A robot's end stop has a steel slider in an iron pocket. This part holds one side of it down. Datum: the middle of the pocket, x along the travel, y outward from the slider's upright side, z up from the iron's seat face, mm.
- Slider: a ledge 80 long and 12 wide (y 0 to 12), its top at z −0.5. It travels ±45.
- Seat: solid iron from y 24.5 to 63, machined over x ±108, deep enough for 24 of thread.
- Other moving parts pass over at z 35, out to y 15.
- In a crash the slider tips at the end of its travel and lifts this part's edge with about 65 kN. The crush tube on its leading end, which stands out 88, then folds, and the slider runs on by about 60 with its trailing end up.
- The slider goes in from above before this part is fitted, and must run free afterwards.
- 600 a year, at low cost.

A plain bar does this job: bright C45 flat, 60 × 25 mm, sawn to 200 and drilled. Its drawn faces serve as they are, so nothing is milled.

The bar starts 0.5 mm from the slider's side and covers 11.5 mm of the ledge. Its 13.5 mm holes let it shift 0.75 mm, more than that gap, so a 0.5 mm feeler goes between bar and slider while the screws are tightened. At the end of its travel the ledge reaches x 85, and the bar reaches 100. While the tube folds, the ledge runs on to about x 145, past the bar, but its trailing end, which lifts, is still under the bar at x 65.

Five M12 screws stand 40 mm apart at y 37.5, which leaves 7 mm of iron between thread and pocket. The bar pries about its outer edge: 65 × 54 / 23 = 153 kN on the nearest three screws, which hold about 246 in class 12.9. Along the screw line, 120 mm of bar less three holes bends at about 243 MPa, well below the 410 or so at which bright C45 yields. That holds where the fold starts. Where it ends, at x 65, only 95 mm of bar less two holes is left to carry the load: the two screws hold 164 kN, and the bar bends at about 285 MPa. At 20 mm thick it would bend at about 445 MPa there and yield, so it is 25 mm thick. The screws are M12 × 45, which puts 20 mm of them in the iron. Their heads reach z 37, but they stand beyond y 28, clear of what passes over.

CAD program (FreeCAD, mm):

```python
"""Gib. The origin is the middle of its underside, at y 30.5 from the slider's upright side."""

import FreeCAD as App
import Part
from FreeCAD import Vector

CLEAR = {3: 3.4, 4: 4.5, 5: 5.5, 6: 6.6, 8: 9, 10: 11, 12: 13.5, 16: 17.5}
GIB, GIB_SCREWS = (200, 60, 25), [(x, 7) for x in range(-80, 81, 40)]

bar = Part.makeBox(*GIB, Vector(-GIB[0] / 2, -GIB[1] / 2, 0))

# screw holes
holes = [Part.makeCylinder(CLEAR[12] / 2, GIB[2] + 1, Vector(x, y, -0.5)) for x, y in GIB_SCREWS]
bar = bar.cut(holes)

result = bar
Part.show(result)
```
